Cables and small tubes leave a machine's electrical bay through a bulkhead and run along the foot of the rear wall to the process bays. This part carries them. Sizes in mm, measured along the wall from the first post's middle.
- Three posts, with their middles at 0, 839 and 1,674. Each has an M5 thread in its inner face, 75 above the bay floor. The frame is welded, so the threads may be some tenths out.
- The bulkhead stands at −50. The lines need support to at least 60 past the last post.
- A drip tray lies on the floor, 100 from the posts' faces.
- Lines are 4 to 12 thick and weigh about 4 kg per metre in all. They branch off upward at many places, and must be tied down.
- The screws have to be reached from inside the machine.
- Cleanroom; wiped with isopropanol.
- Ten a year.

Lines that branch off upward anywhere call for an open channel. This one is 95 wide, 75 high and 1,775 long, laser cut from 1.5 mm 304 sheet and folded twice. It needs no coating and leaves 5 to the drip tray.

The upright sides keep it stiff over the 839 between posts. With its own 2.9 kg per metre, the middle screw of the continuous channel carries about 1.25 × 0.84 m × 6.9 kg/m × 9.81 = 71 N.

The three screw holes sit 10 below the rim. They are 6.6 for M5, which allows 0.8 each way for the welded frame. Opposite each one, the other side has an 8 mm hole, through which the key reaches the screw straight on.

Eleven pairs of 12 × 4 slots, 150 apart, take the cable ties. A tie goes down through one slot and up through the other, so it holds the bundle to the floor of the channel.

The part in CadQuery (millimetres):

```python
"""Cable tray.

SEAMS, CROSS_Y, TRAY_Y and post_rows count y from the machine's end, 658 before the first post's middle.
The solid's own y starts at its end next to the bulkhead, 33 before that middle, and its z at its underside, 10 above the bay floor.
"""

import cadquery as cq

SKIN, SEAM = 1.5, 4                             # sheet, gap between panels
BEND = 4                                        # inside radius of the folds on the long brake
SEAMS = (660, 1495, 2330)                       # between electrical, film, press and handler bays
CROSS_Y = (SEAMS[0] - SEAM / 2, SEAMS[1], SEAMS[2] + SEAM / 2)
TRAY = (95, 75)
TRAY_Y = (625, 2400)
TRAY_SCREW_DOWN, TIE_PITCH = 10, 150
CLEAR = {3: 3.4, 4: 4.5, 5: 5.5, 6: 6.6, 8: 9, 10: 11, 12: 13.5, 36: 37}
FRAME_HOLE = CLEAR[6]                           # for an M5 into the welded frame


def post_rows(side):
    """The y of the three middle posts on the operator's side (1) or the rear (-1)."""
    return CROSS_Y[0], SEAMS[1] - side * SEAM / 2, CROSS_Y[2]


def cable_tray(size, span, posts):
    """An open channel against the posts' inner faces, which lie at x = 0, with slots for cable ties."""
    w, h = size
    length = span[1] - span[0]

    inside = (
        cq.Workplane("XY", origin=(SKIN, 0, SKIN))
        .box(w - 2 * SKIN, length, h - SKIN, centered=False)
        .edges("|Y and <Z")
        .fillet(BEND)
    )
    tray = (
        cq.Workplane("XY")
        .box(w, length, h, centered=False)
        .edges("|Y and <Z")
        .fillet(BEND + SKIN)
        .cut(inside)
    )

    ties = (
        cq.Workplane("XY", origin=(w / 2, length / 2, 0))
        .rarray(w - 28, TIE_PITCH, 2, int(length // TIE_PITCH))
        .slot2D(12, 4, 90)
        .extrude(SKIN)
    )

    fixings = [(y - span[0], h - TRAY_SCREW_DOWN) for y in posts]
    screws = cq.Workplane("YZ").pushPoints(fixings).circle(FRAME_HOLE / 2).extrude(SKIN)
    access = (  # for the key
        cq.Workplane("YZ", origin=(w - SKIN, 0, 0))
        .pushPoints(fixings)
        .circle(8 / 2)
        .extrude(SKIN)
    )
    return tray.cut(ties).cut(screws).cut(access)


result = cable_tray(TRAY, TRAY_Y, post_rows(-1))
```
